Between the crown wheel and the sector of a toy car's steering sits one reduction gear, which you are to design. We need 200,000 a year.

Heights are above the axle's centre, in mm. All teeth are module 0.5, 20 degrees. The gear turns on a fixed 2 mm steel pin that stands from 6 to 20. It rests on a 4 mm round seat at 9.77 and is held down by a cover boss, 4.8 across, at 17.3.

It is driven by a nylon 10-tooth pinion, profile shift +0.3, at 12.5 centre distance and heights 14.5 to 17.6. It drives a nylon sector of a 44-tooth circle at 13.5, heights 10 to 14. From the axle's centre, with x to the car's left and y to its rear, the sector's axis is at (-6.5, -7), the driving pinion's at (-18.6, -0.5) and this gear's at (-18.6, -13). The ratio from the driving pinion to this gear is 4:1, and from this gear to the sector 4.4:1.

The crown wheel's rim turns above it from 17.6 up, and the cover leaves 10.85 mm radius. The sector is loaded with 81 N mm when the motor stalls against its stop. Light grease, some dust.

The two ratios fix the teeth: a 40-tooth wheel above a 10-tooth pinion. Both neighbours are nylon, so this gear is acetal, which runs on nylon with little wear. It is moulded in one piece with both sets of teeth in the same mould half, so they stay concentric.

The pinion reaches from 9.8 to 14.6 and covers the sector's whole face. The wheel above it is 2.5 mm thick and clears the sector by 0.6 mm. The sector's load is 81 / 11 = 7.4 N on 4 mm of face, about 12 MPa at the tooth root. Ten teeth would be undercut. A shift of +0.42 would free them wholly but bring their tips almost to a point, so the pinion is shifted by +0.3, and a trace of undercut remains. That also leaves 0.9 mm of plastic between tooth root and bore.

The bore is 2.1 mm. End float under the cover is only 0.23 mm, so a gate stub on the hub would jam the gear. The web is sunk by 0.9 mm round the hub, and the gate goes there, clear of the thrust face.

CAD program (CadQuery, mm):

```python
"""Step gear. Between the crown gear and the sector. Drawn about its own axis, at its heights above the axle's centre."""

from math import acos, atan2, cos, degrees, dist, pi, radians, sin, tan
import cadquery as cq

PIN = 2  # the steel pin on which the gear turns
MODULE, BACKLASH, SHIFT, FULL = 0.5, 0.08, 0.3, 0.2  # the wheel is shifted by FULL - SHIFT, so a pair's shifts add up to FULL, which the play of the bearings takes up
PINION_TEETH = 10
DIAL = (-6.5, -7)
STEP_TEETH = 40
SECTOR_TEETH = 44
CROWN = (-18.6, -0.5)
STEP_CENTRES, SECTOR_CENTRES = MODULE * (PINION_TEETH + STEP_TEETH) / 2, MODULE * (PINION_TEETH + SECTOR_TEETH) / 2
SECTOR_HEADING = degrees(atan2(CROWN[1] - DIAL[1], CROWN[0] - DIAL[0]) + acos((SECTOR_CENTRES**2 + dist(CROWN, DIAL) ** 2 - STEP_CENTRES**2) / (2 * SECTOR_CENTRES * dist(CROWN, DIAL))))
STEP = (DIAL[0] + SECTOR_CENTRES * cos(radians(SECTOR_HEADING)), DIAL[1] + SECTOR_CENTRES * sin(radians(SECTOR_HEADING)))
STEP_HEADING = degrees(atan2(CROWN[1] - STEP[1], CROWN[0] - STEP[0]))
GEAR_FOOT = 9.8
STEP_Z = (14.6, 17.1)
STEP_SINK = 0.9  # the step gear's sunk web, which takes the stub of its gate


def involute(angle):
    return tan(angle) - angle


def gear(teeth, z0, z1, shift=0.0, turn=0.0):
    """20 degree involute teeth, one of them on +x before the turn."""
    pressure, pitch = radians(20), MODULE * teeth / 2
    base, tip, root = pitch * cos(pressure), pitch + MODULE * (1 + shift), pitch - MODULE * (1.35 - shift)
    thick = MODULE * (pi / 2 + 2 * shift * tan(pressure)) - BACKLASH
    middle_of_flank = (2 * base + tip) / 3

    def at(k, r, side):
        half = thick / 2 / pitch + involute(pressure) - involute(acos(min(base / r, 1)))
        angle = radians(turn) + 2 * pi / teeth * k + side * half
        return (r * cos(angle), r * sin(angle))

    profile = cq.Workplane("XY", origin=(0, 0, z0)).moveTo(*at(0, root, -1))
    for k in range(teeth):
        if k:
            profile = profile.lineTo(*at(k, root, -1))
        profile = (
            profile.lineTo(*at(k, base, -1))
            .threePointArc(at(k, middle_of_flank, -1), at(k, tip, -1))
            .lineTo(*at(k, tip, 1))
            .threePointArc(at(k, middle_of_flank, 1), at(k, base, 1))
            .lineTo(*at(k, root, 1))
        )
    return profile.close().extrude(z1 - z0)


web, top = STEP_Z
pinion = gear(PINION_TEETH, GEAR_FOOT, web, SHIFT, SECTOR_HEADING + 180 / PINION_TEETH)
wheel = gear(STEP_TEETH, web, top, FULL - SHIFT, STEP_HEADING)
sink = (
    cq.Workplane("XZ")
    .polyline([(2.8, top), (7.9, top), (7.7, top - STEP_SINK), (3, top - STEP_SINK)])
    .close()
    .revolve(360, (0, 0, 0), (0, 1, 0))
)
bore = cq.Workplane("XY", origin=(0, 0, GEAR_FOOT)).circle((PIN + 0.1) / 2).extrude(top - GEAR_FOOT)

result = (
    pinion.union(wheel)
    .cut(sink)
    .cut(bore)
    .edges(cq.selectors.NearestToPointSelector((0, 0, GEAR_FOOT)))  # the bore's lower mouth
    .chamfer(0.3)
)
```
